Service crews reach the mechanism of a pole-mounted circuit breaker from below, through an opening that this part closes to IP54. Measured from the box's middle, the rim has M6 threads 103.5 mm out on both long sides, at 0, 155, 310 and 465 mm each way, and one on the centre line at each end, 480.5 mm out; the skirt and end plates round it leave 222 x 976 mm, and the skirt's edge hangs 10 mm below the rim. A foam gasket 14 mm wide is squeezed from 4 to 2.5 mm, as set by metal rings round the bolts, a sintered drain plug of 5 mm has to let water out, the part must be earthed through its bolts, and 600 are needed a year.

The skirt already sheds the rain, so the cover needs no folded edges. It is laser-cut from 2 mm S235, creased on a press brake and powder-coated. At 974 x 220 mm it has 1 mm of play all round, and it weighs 974 x 220 x 2 x 7.85e-6 = 3.4 kg, which one person can hold overhead.

With 2.5 mm of gasket above it, its outer face lies 5.5 mm inside the skirt's edge at the bolts, so their 4 mm heads are sheltered too.

Sixteen 6.6 mm holes match the rim. No two neighbouring bolts are more than 155 mm apart, which keeps the thin sheet pressed on the foam between them. The rings carry the bolts' force, so tightening doesn't dish the sheet.

The drain's 5 mm hole is in the middle, but a flat sheet doesn't lead water there: it sags only some 0.02 mm under its own weight, far less than such a sheet is out of flat. So shallow creases along both diagonals set the middle 3 mm lower. They end 2 mm inside the gasket, where a crease the other way runs round them and keeps the edge flat. Lengthwise the sheet falls only 3 mm in 471 mm, or 0.6%, so the box must be hung with a spirit level. The drain plug goes down with the sheet, stands out 2 mm below it, and ends 5.5 - 3 - 2 = 0.5 mm inside the skirt's edge. The seats of bolts and rings are masked from the powder and so earth the cover.

CAD program (build123d, mm):

```python
"""Cover."""

from build123d import *

CLEARANCE = {3: 3.4, 4: 4.5, 6: 6.6, 8: 9, 12: 13.5}  # ISO 273
BOX_L = 984
HOOD_T, END_T = 3, 4
HOOD_L = BOX_L - 2 * END_T
SKIRT_W = 228
RIM_W = 15
COVER_BOLT_D = 6
RIM_X, RIM_Y = (HOOD_L - RIM_W) / 2, SKIRT_W / 2 - HOOD_T - RIM_W / 2
RIM_HOLES = [155 * k for k in range(-3, 4)]
COVER_SCREWS = [(x, s * RIM_Y) for s in (-1, 1) for x in RIM_HOLES] + [(-RIM_X, 0), (RIM_X, 0)]
COVER_L = HOOD_L - 2
COVER_W = SKIRT_W - 8
COVER_T = 2
VENT_D = 5
DIP = 3  # the creases set the middle so much lower, and lead water to the drain
DIP_X, DIP_Y = RIM_X - RIM_W / 2 - 2, RIM_Y - RIM_W / 2 - 2  # they end here, 2 inside the gasket


def drill(d, *places):
    """Through holes along z."""
    with Locations(*[Vector(*p) for p in places]):
        Hole(d / 2)


def dip(z):
    """A pyramid that hangs from height z. Its edges are the creases."""
    with BuildPart() as pyramid:
        for plane, half, mode in ((Plane.XZ, DIP_X, Mode.ADD), (Plane.YZ, DIP_Y, Mode.INTERSECT)):
            with BuildSketch(plane.offset(-COVER_L / 2)):
                with BuildLine():
                    Polyline((0, z - DIP), (half, z), (-half, z), close=True)
                make_face()
            extrude(amount=COVER_L, mode=mode)
    return pyramid.part


with BuildPart() as cover:
    with BuildSketch():
        RectangleRounded(COVER_L, COVER_W, 4)
    extrude(amount=COVER_T)
    add(dip(0))  # the outer face, which looks down
    add(dip(COVER_T), mode=Mode.SUBTRACT)  # the inner face
    drill(CLEARANCE[COVER_BOLT_D], *COVER_SCREWS)
    drill(VENT_D, (0, 0))  # the drain

result = cover.part
```
